This sleeve is the journal of a gear shaper's crank pin. A 24 mm bolt stands out of a T-slot, 25 mm wide, in the face of the crank disc; the sleeve slips over it and an M24 nut, 36 mm across flats, clamps it to the disc. Measured from the disc's face, the connecting rod's bronze bush runs from 8 to 44 mm and has a 36 mm bore. The rod pulls with up to 9.3 kN at its middle, and the sleeve turns in the bush at up to 444 rev/min with weekly grease. One per machine, 40 a year.

The journal runs in bronze under 9,300/(36 × 36) = 7.2 N/mm² with only weekly grease, so it must be hard and smooth. I turn it from 16MnCr5, case-harden it and grind it to 35.96 mm, which leaves 0.04 mm of play.

The clamping force has to reach the disc on both sides of the 25 mm slot. A 56 mm flange, 7.9 mm thick, spans it and also locates the rod. The journal ends 44.1 mm from the disc. The nut therefore clamps the sleeve, not the bush, and there is room for 0.2 mm of end play. The nut alone can't hold the rod to it: it is no wider across its flats than the bush's 36 mm bore, so only its six bevelled corners would catch the bronze, and they would scrape it at every turn. With each sleeve I therefore supply a hardened washer, 25 mm inside, 44 mm outside and 2 mm thick, to go between it and the nut. Its flat face overlaps the bush by 4 mm all round. The 21.5 mm nut then ends 44.1 + 2 + 21.5 = 67.6 mm from the disc, and the bolt reaches 68 mm.

The bore is 24.25 mm, to slip over the bolt. At the flange the pull acts 18 mm out: 9,300 × 18/3,620 = 46 N/mm² in the sleeve alone, without counting the bolt's help.

CAD program (FreeCAD, mm):

```python
"""Crank sleeve. A hardened washer, 25 x 44 x 2, goes between it and the nut."""

import FreeCAD as App
import Part
from FreeCAD import Vector

PLAY = 0.04
FLOAT = 0.1
ROD_Y = (146, 182)
EYE_PIN = 36
DISC_Y = (190, 230)


def turned(corners):
    """A body of revolution about z from corners (radius, z)."""
    points = [Vector(r, 0, z) for r, z in corners]
    face = Part.Face(Part.makePolygon(points + points[:1]))
    return face.revolve(Vector(0, 0, 0), Vector(0, 0, 1), 360)


def stepped(start, steps, hole=0, lead=1):
    """A turned piece along z: each step is (diameter, z at its end); both ends have a lead-in."""
    rim, z = [], start
    for d, end in steps:
        rim += [(d / 2, z), (d / 2, end)]
        z = end
    first, last = rim[0][0], rim[-1][0]
    rim = [(first - lead, start), (first, start + lead), *rim[1:-1], (last, z - lead), (last - lead, z)]
    return turned([(hole / 2, start), *rim, (hole / 2, z)])


result = stepped(0, [(56, DISC_Y[0] - ROD_Y[1] - FLOAT), (EYE_PIN - PLAY, DISC_Y[0] - ROD_Y[0] + FLOAT)], 24.25)
Part.show(result)
```
